The main switch of a battery-powered aircraft is a plug that is pulled by hand, and its socket has to be held under a 4 mm plate. Let x = 0 be the face where plug and socket meet and z = 0 the plate's underside. The socket is 20 mm long (toward +x), 22 mm wide and 11 mm high, and its top must be at z = -20, so that a finger fits above the plug and a thumb below. The plate has two 3.4 mm holes on the centre line, at x = 6 and 16, for M3 screws from above. Allow 50 N of pull along x, in either direction. Only ten are built a year, and the bay under the plate is 74 mm high.

Pulling the plug tries to tip the holder: 50 N at 25.5 mm below the plate is 1.3 N m. The stem is 18 mm long in that direction and 9 mm wide, which keeps the bending near 3 MPa. Nylon is ample, and printing suits ten a year.

A ring with 2.2 mm walls surrounds the socket with 0.6 mm of play in width and height, and the socket is glued in. The ring starts 2 mm behind the meeting face, so it doesn't touch the plug. Its rear mouth has a 0.4 mm lead-in, where the socket is pushed in.

The stem hangs the ring low enough to leave 20 mm of height above the plug for the finger. Two threaded inserts sit in its top, in 4 mm holes 8 mm deep, with 2.5 mm of nylon on each side.

CAD program (build123d, mm):

```python
"""Plug holder. Holds the main socket clear of the plate, so that finger and thumb grip the plug above and below; its top is at z = 0"""

from build123d import *

INSERT_D, INSERT_L = 4, 6
LEAD_IN = 0.4  # on the pocket's rear mouth
PRINT_PLAY = 0.3  # a side, wherever a printed pocket takes another piece
PLUG = (20, 22, 11)
PLUG_DROP = 20
HOLDER_WALL, HOLDER_START, HOLDER_STEM, HOLDER_SCREWS = 2.2, 2, 9, [(6, 0), (16, 0)]
DOWN = (Align.CENTER, Align.CENTER, Align.MAX)
CUT = Mode.SUBTRACT

with BuildPart() as part:
    with BuildSketch(Plane.YZ.offset(HOLDER_START)):
        Rectangle(HOLDER_STEM, PLUG_DROP, align=(Align.CENTER, Align.MAX))
        with Locations((0, -PLUG_DROP - PLUG[2] / 2 - PRINT_PLAY)):
            RectangleRounded(PLUG[1] + 2 * (PRINT_PLAY + HOLDER_WALL), PLUG[2] + 2 * (PRINT_PLAY + HOLDER_WALL), HOLDER_WALL)
            Rectangle(PLUG[1] + 2 * PRINT_PLAY, PLUG[2] + 2 * PRINT_PLAY, mode=CUT)
    extrude(amount=PLUG[0] - HOLDER_START)
    chamfer(part.faces().sort_by(Axis.X)[-1].inner_wires()[0].edges(), LEAD_IN)
    with Locations(*HOLDER_SCREWS):
        Cylinder(INSERT_D / 2, INSERT_L + 2, align=DOWN, mode=CUT)

result = part.part
```
